Clockwise rotors of a toy quadcopter need 800,000 of these blades a year. Each blade hangs on a 2.9 mm pin, 5 mm from the rotor axis, between two hub plates 2.3 mm apart, and must swing freely so that it gives way when it hits something. The rotor turns at up to 8,900 rpm, where each blade lifts about 0.10 N. Seen from above, it should stay within 47 mm of the rotor axis, clear of the next rotor. The arm beneath passes 5.1 mm below the lower plate's upper face. Expect hits on walls and fingers, and owners who fit spares themselves.

Blades must bend and spring back, so I mould them in polypropylene, which is tough and light.

The tip is 35.3 mm from the pin, about 40.5 mm from the rotor axis. The blade is widest about 11 mm out and tapers to a blunt tip. The sheet is cambered and twisted, from about 24° of pitch at its widest to 18° near the tip, because the outer part moves faster. Measured vertically, it thins from 0.9 to 0.75 mm; square to its face it is only about 0.6 mm at the low edge of the widest part, where it is steepest. Its low edge hangs 3.3 mm below the plate's face, which leaves 1.8 mm over the arm.

The eye is 2.1 mm high with a 3.1 mm bore: 0.2 mm of play both ways, so it swings loosely. The blade weighs about 0.24 g with its centre 21 mm from the rotor axis, so at full speed it pulls with 0.00024 × 0.021 × 932² = 4.4 N. The eye's two sides, 0.85 × 2.1 mm each, carry that at about 1.2 MPa. A wider collar ties the eye into the sheet.

Without a mark, nothing tells this blade from its mirror image for the anticlockwise rotors, and both fit the same pins. On the wrong rotor it pushes down, and the quadcopter tips over at take-off. So the upper face bears a raised B, 3 mm high and 0.2 mm proud, 10 mm from the pin, where the hub's plates leave it in sight. I ask the other blade's designer for an A of the same size in the same place, and the leaflet must show which rotors take which: B belongs at the right front and the left rear.

CAD program (CadQuery, mm):

```python
"""Blade B. For the rotors that turn clockwise, seen from above. Its origin lies on the pin's axis, 9.7 mm below the lower plate's upper face."""

import cadquery as cq

HUB_TOP = 9.7
CAP_Z = 12.0
CAP_TOP = 13.2
PIN_D = 2.9
PIN_PLAY = 0.2
BLADE_EYE_R, BLADE_COLLAR_R, BLADE_COLLAR_X = 2.4, 2.8, 0.9
BLADE_PLAN = [(1.2, -1.1), (10.6, -6.1, 0.6), (35.2, -2.1, 0.8), (35.3, 5.0, 0.8), (3.9, 4.4, 1), (0.8, 1.6)]
BLADE_SECTIONS = [(-1, 0.9, (6.0, 10.9, 11.4)), (37, 0.75, (5.3, 10.1, 11.4))]  # station, thickness, heights at BLADE_CHORD
BLADE_CHORD = (-7, 0, 5.5)
LETTER_X, LETTER_W, LETTER_H, LETTER_LINE, LETTER_R = 10, 2, 3, 0.5, 0.8
LETTER_SHARE = 0.25  # of the blade's thickness: the letter stands 0.2 proud, square to the face


def boss(d, z0, z1, x=0):
    """A round boss from z0 to z1."""
    return cq.Workplane("XY", origin=(x, 0, z0)).circle(d / 2).extrude(z1 - z0)


def blade_sheet(below, above):
    """The cambered, twisted sheet that a blade is cut from; below and above are shares of its thickness."""
    sections = []
    for x, thickness, heights in BLADE_SECTIONS:
        under, over = ([(y, z + share * thickness) for y, z in zip(BLADE_CHORD, heights)] for share in (-below, above))
        section = (
            cq.Workplane("YZ", origin=(x, 0, 0))
            .moveTo(*under[0])
            .threePointArc(under[1], under[2])
            .lineTo(*over[2])
            .threePointArc(over[1], over[0])
            .close()
        )
        sections.append(section.val())
    return cq.Workplane(obj=cq.Solid.makeLoft(sections, True))


def make_blade_a():
    """For the rotors that turn anticlockwise, seen from above; its origin lies on its pin."""
    plan = cq.Workplane("XY").polyline([p[:2] for p in BLADE_PLAN]).close().extrude(CAP_TOP)
    for x, y, *radius in BLADE_PLAN:
        if radius:
            plan = plan.edges(cq.selectors.NearestToPointSelector((x, y, CAP_TOP / 2))).fillet(radius[0])
    return (
        blade_sheet(0.5, 0.5)
        .intersect(plan)
        .union(boss(2 * BLADE_EYE_R, HUB_TOP + PIN_PLAY / 2, CAP_Z - PIN_PLAY / 2))
        .union(boss(2 * BLADE_COLLAR_R, HUB_TOP + 0.7, CAP_Z - 0.4, BLADE_COLLAR_X))
        .cut(boss(PIN_D + PIN_PLAY, 0, CAP_TOP))
    )


def letter_bowls(inset=0.0):
    """The two bowls of the B, with every side moved in by inset."""
    high = (LETTER_H + LETTER_LINE) / 2
    bowl = (
        cq.Workplane("XY")
        .rect(LETTER_W - 2 * inset, high - 2 * inset)
        .extrude(CAP_TOP)
        .edges("|Z and >X")
        .fillet(LETTER_R - inset)
    )
    y = (LETTER_H - high) / 2
    return bowl.translate((LETTER_X, -y, 0)).union(bowl.translate((LETTER_X, y, 0)))


def raised_letter():
    """The B that tells this blade from its mirror image; it follows the upper face."""
    sheet = blade_sheet(0, 0.5 + LETTER_SHARE).mirror("XZ")
    return letter_bowls().cut(letter_bowls(LETTER_LINE)).intersect(sheet)


result = make_blade_a().mirror("XZ").union(raised_letter())
```
